A plain 10-litre bag lines the waste drawer of a cat litter box, and this loose part keeps it open and in place while clumps fall in. The drawer's rim is 304 mm wide outside. It is 508 mm long in the middle and 476 mm at the sides, as its front is bowed; corner radii are 24 mm at the back and 9 mm at the front. Its walls are 2.2 mm thick and lean in toward the floor, the sides and back by 1.5 degrees, the front by 2 in the middle and 3.5 at the sides. The drawer's front also stands 20 mm up from the rim, 0.2 mm outside the rim's edge.
The rim measures 1.55 m round, so the bag's mouth must be at least 780 mm wide laid flat; common 10-litre bags are far narrower. The folded film takes about 0.15 mm against the wall and over the rim. A light beam that senses a full drawer crosses 5 mm above the rim, from side to side, about 180 mm from the back. Nothing solid over the drawer hangs lower than 21 mm above the rim. The owner fits and removes the part by hand at each bag change, among wet waste. Make 20,000 a year.

The bag changes often, so the frame has to drop in and grip without clips. It is a ring with a flat flange that lies on the film over the rim, and a 2 mm wall that reaches 12 mm down inside the drawer. The flange is 2 mm thick; with the film its top is 2.15 mm over the rim, clear of the beam at 5 mm.

In the drawer, the ring stays 1.5 mm off the wall, so film passes freely round most of it. Twelve ribs, each 4 mm wide, bridge that gap and pinch the film against the wall. Their lowest 5 mm slope back by 1 mm, which leads them in past the rim.

PP parts this long vary by about 1 mm. With a play of 0.4 mm, the ring would have only 0.5 mm to spare in its length past the film: some rings would jam with the flange up in the beam, and others would pinch nothing. With 1.5 mm it has 2.7 mm to spare, and the ring's own bending presses the ribs on the film. For this it is moulded with its sides bowed out in the middle, the long ones by 8 mm and the front and back by 3 mm beyond the drawer's own line; the program draws it so. The owner puts the front in first, squeezes the long sides in and draws the back in last. The sides then lie along the drawer's walls, press on the film with 2 to 3 N a side, and keep the flange on the rim: the walls' lean turns at most 6% of that press upward, and friction on the film holds about 20%. PP relaxes to about half the press in time, but these shares stay the same. At the front, the flange ends 1 mm inside the rim's edge. The 0.2 mm of the other sides would leave only 0.4 mm to the drawer's raised front, less than the parts vary.

The flange ends inside the rim's edge, so without a grip the only edge to pull would be 12 mm down in the bag, near the waste. An upright tab therefore stands on the flange at the middle of the back, 30 mm wide and 12 mm high. The tab's top is 14 mm over the rim, within the 21 mm there, and well behind the beam. The owner lifts the ring out by it, and draws the back in with it when the ring is fitted.

PP resists the waste and wipes clean. The ring follows the drawer's lean, which is also its draft, and the tab narrows upward by 1 degree a side, so a plain two-part injection mould makes it.

The part in CadQuery (millimetres):

```python
"""Bag frame as moulded, over its place in the drawer, whose walls press its bowed sides straight: the drawer's rim is at z = 122, its back at x = -115 and its middle at y = 0; its front faces +x."""

import math
import cadquery as cq


def tan(angle):
    return math.tan(math.radians(angle))


DRAFT = 1
FULL = 2.9  # how full the plan is; 2 would be an ellipse
TUB_ROWS = [(51, 1.5, 18, 354, 228), (79, 1, 8, 384, 251), (130, 0, 4, 390, 256)]  # z, fall toward +x in degrees, shift, half length, half width
DRAWER_BACK = -115
DRAWER_HALF = 152
DRAWER_TOP = 122
DRAWER_WALL = 2.2
DRAWER_DRAFT = 1.5
LINER_T, FRAME_T, FRAME_DEPTH, FRAME_PLAY, FRAME_RIB = 0.15, 2, 12, 1.5, 4
FRAME_LEAD = 5  # below the flange; from here down the ribs slope back
SIDE_BOW, END_BOW = 8, 3  # of the long sides, and of the front and back, as moulded; 0 and 0 draw the ring as it lies in the drawer
TAB_W, TAB_H = 30, 12
FRAME_RIBS_X, FRAME_RIBS_Y = (-50, 60, 170, 280), (-70, 70)


def drawer_half(z):
    return DRAWER_HALF - (DRAWER_TOP - z) * tan(DRAWER_DRAFT)


def tub_front(y, z):
    """x of the bowed surface that the drawer's front follows, 0.5 inside it."""
    ends = [shift + a * (1 - (abs(y) / b) ** FULL) ** (1 / FULL) for _, _, shift, a, b in TUB_ROWS]
    points = [(x, row[0] - x * tan(row[1])) for x, row in zip(ends, TUB_ROWS)]
    (x0, z0), (x1, z1) = points[:2] if z < points[1][1] else points[1:]
    return x0 + (x1 - x0) * (z - z0) / (z1 - z0)


def bow(share):
    """The bow's shape from corner to corner, chosen so that all the ribs press once the side is bent straight."""
    return abs(math.sin(math.pi * share)) ** 1.5


def bowed(line, start, end, out, stop):
    """A side bowed out to the right of its way; both its ends are straight, for the corners' radii. It is drawn from the line's end as far as stop."""
    (x0, y0), (x1, y1) = start, end
    scale = out / math.hypot(x1 - x0, y1 - y0)
    points = [(x0 + (x1 - x0) * t + (y1 - y0) * scale * bow(t), y0 + (y1 - y0) * t - (x1 - x0) * scale * bow(t)) for t in (k / 8 for k in range(9))]
    tangents = [(b[0] - a[0], b[1] - a[1]) for a, b in (points[:2], points[-2:])]
    return (
        line.lineTo(*points[1])
        .spline(points[2:-1], tangents=tangents, includeCurrent=True)
        .lineTo(*stop)
    )


def front_radius(front, corner, back, radius):
    """Where the radius at a front corner touches the front (its parameter) and the long side (x, y)."""
    x, y = corner
    side = math.copysign(1, y)
    run, rise = (x - back) / 8, SIDE_BOW * bow(1 / 8)
    length = math.hypot(run, rise)
    inward = (-rise / length, -side * run / length)

    def centre(u):
        point, tangent = front.positionAt(u, mode="parameter"), front.tangentAt(u, mode="parameter")
        return point.x - radius * tangent.y, point.y + radius * tangent.x

    near, far = front.paramAt(1 if y > 0 else 0), front.paramAt(0.5)
    for _ in range(50):
        u = (near + far) / 2
        cx, cy = centre(u)
        if (cx - x) * inward[0] + (cy - y) * inward[1] < radius:
            near = u
        else:
            far = u
    cx, cy = centre(far)
    return far, (cx - radius * inward[0], cy - radius * inward[1])


def drawer_plan(z, inset, short=0):
    """The drawer's line at one height, with the ring's bows; short moves only the front further in."""
    half, back = drawer_half(z) - inset, DRAWER_BACK + (DRAWER_TOP - z) * tan(DRAWER_DRAFT) + inset
    front = [(tub_front(y, z) - 0.5 - short - inset * (1 + 0.2 * (y / half) ** 2) + END_BOW * bow((1 + y / half) / 2), y) for y in (half * k / 4 for k in range(-4, 5))]
    corners = [front[-1], (back, half), (back, -half), front[0]]
    plane = cq.Plane(origin=(0, 0, z))

    curve = cq.Workplane(plane).spline(front).val()
    radius = 9 - min(inset, 7)
    u0, last = front_radius(curve, corners[3], back, radius)
    u1, first = front_radius(curve, corners[0], back, radius)
    curve = curve.trim(u0, u1)

    line = cq.Workplane(plane).newObject([curve]).toPending().tangentArcPoint(first, relative=False)
    for start, end, out, stop in zip(corners, corners[1:], (SIDE_BOW, END_BOW, SIDE_BOW), (corners[1], corners[2], last)):
        line = bowed(line, start, end, out, stop)
    line = line.tangentArcPoint(curve.startPoint().toTuple()[:2], relative=False)

    face = cq.Face.makeFromWires(line.wire().val())
    for corner in corners[1:3]:
        vertex = min(face.Vertices(), key=lambda v: math.dist(v.toTuple()[:2], corner))
        face = face.fillet2D(24 - inset, [vertex])
    return face.outerWire()


def drawer_form(*plans):
    return cq.Workplane(obj=cq.Solid.makeLoft(list(plans), True))


seat, inset = DRAWER_TOP + LINER_T, DRAWER_WALL + FRAME_PLAY
low = seat - FRAME_DEPTH

# they reach the drawer's sloping wall, and the bent sides press them on the bag
rib_back, rib_front = DRAWER_BACK - END_BOW, tub_front(0, seat) + END_BOW
ribs = (
    cq.Workplane("YX", origin=(0, 0, seat))  # faces down
    .pushPoints([(0, x) for x in FRAME_RIBS_X])
    .rect(2 * (DRAWER_HALF + SIDE_BOW), FRAME_RIB)
    .extrude(FRAME_DEPTH - 2, taper=DRAFT)
)
ribs = ribs.union(
    cq.Workplane("YX", origin=(0, 0, seat))
    .pushPoints([(y, (rib_back + rib_front) / 2) for y in FRAME_RIBS_Y])
    .rect(FRAME_RIB, rib_front - rib_back)
    .extrude(FRAME_DEPTH - 2, taper=DRAFT)
)
ribs = ribs.intersect(
    drawer_form(
        drawer_plan(low, inset),
        drawer_plan(seat - FRAME_LEAD, DRAWER_WALL + 0.02),
        drawer_plan(seat, DRAWER_WALL + 0.02),
    )
)

# at the front it stays clear of the drawer's raised front
flange = cq.Workplane(obj=drawer_plan(seat, 0.2, 0.8)).toPending().extrude(FRAME_T)

# the owner's grip, clear of the waste
tab = (
    cq.Workplane("XY", origin=(DRAWER_BACK - END_BOW + 3 + FRAME_T / 2, 0, seat + FRAME_T - 1))
    .rect(FRAME_T, TAB_W)
    .extrude(TAB_H + 1, taper=DRAFT)
)

result = (
    drawer_form(drawer_plan(low, inset), drawer_plan(seat, inset))
    .union(ribs)
    .union(flange)
    .cut(drawer_form(drawer_plan(low, inset + FRAME_T), drawer_plan(seat + FRAME_T, inset + FRAME_T)))
    .union(tab)
)
```
